Two short pins, one from each side, hinge a soft antenna sleeve on its foot in a toy tank.

Distances are from the middle plane of the hinge:

- The sleeve's ear lies between 2.54 and 3.8 mm, with a 1.92 mm hole. Outside it is a recess 3.7 mm across.
- The foot's side lies between 0.67 and 2.55 mm, with a 1.98 mm hole, whose mouth flares from 2.3 mm outward. The pin must stay fixed here while the ear turns on it.
- An antenna lead fills the middle out to 0.57 mm and must not be touched.
- Each pin carries 10 N across its axis when the antenna is pulled.
- It is put in once, from outside, and is never removed.
- 200,000 a year.

Strength does not size this pin: 10 N over 3.14 mm² is 3 MPa of shear. The holes ask for 2 mm, and wire of that size can be headed in one blow, which suits 200,000 a year far better than turning.

The shank is 3.1 mm long. From its seat at 3.8 mm it ends 0.7 mm from the middle. So it reaches through all but 0.03 mm of the foot's side and still stops short of the lead. Between the hole's flare and the pin's own chamfer, 1.3 mm of the shank grips.

A knurl near the point bites in the foot's 1.98 mm hole. A smooth shank would have only 0.02 mm of press there, which is too little to rely on. The knurl runs from 1.5 to 2.8 mm under the head and is 2.1 mm over its crests, which bite 0.06 mm deep. It is rolled after heading: 24 grooves, 0.12 mm deep, push the crests up out of the 2 mm wire. On the way in, the soft ear stretches over it from 1.92 to 2.1 mm. The part under the head stays plain, so that the ear can turn on it. The head, 3.4 mm across and 0.5 mm high, keeps the ear against the foot. A 0.3 mm chamfer on the point finds the hole. Nickel plating protects the steel.

The part in build123d (millimetres):

```python
"""Mast pin. A drive rivet for one side of the antenna's foot, knurled near its point.
z = 0 is the seat under the head, 3.8 mm from the hinge's middle plane, and +z points toward that plane."""

from build123d import *

LEAD_IN = 0.3  # chamfer on the point
AXLE_D = 2.0
RIVET_LENGTH = 3.1
RIVET_HEAD = (3.4, 0.5)
PIN_EDGE = 0.15
KNURL_START, KNURL_D = 1.5, 2.1  # distance under the head, and size over the crests
KNURL_GROOVES, GROOVE_SIDE = 24, 0.17  # square grooves on edge, 0.12 deep
UP = (Align.CENTER, Align.CENTER, Align.MIN)
DOWN = (Align.CENTER, Align.CENTER, Align.MAX)
length = RIVET_LENGTH
head = RIVET_HEAD

with BuildPart() as pin:
    Cylinder(AXLE_D / 2, KNURL_START, align=UP)  # plain, for the ear
    # The knurl grips the foot; it is rolled, so its grooves sink as its crests rise
    with BuildSketch(Plane.XY.offset(KNURL_START)):
        Circle(KNURL_D / 2)
        with PolarLocations(KNURL_D / 2, KNURL_GROOVES):
            Rectangle(GROOVE_SIDE, GROOVE_SIDE, rotation=45, mode=Mode.SUBTRACT)
    extrude(amount=length - LEAD_IN - KNURL_START)
    with Locations((0, 0, length - LEAD_IN)):
        Cone(AXLE_D / 2, AXLE_D / 2 - LEAD_IN, LEAD_IN, align=UP)
    Cylinder(head[0] / 2, head[1], align=DOWN)
    chamfer(pin.edges().sort_by(Axis.Z)[0], PIN_EDGE)

result = pin.part
```
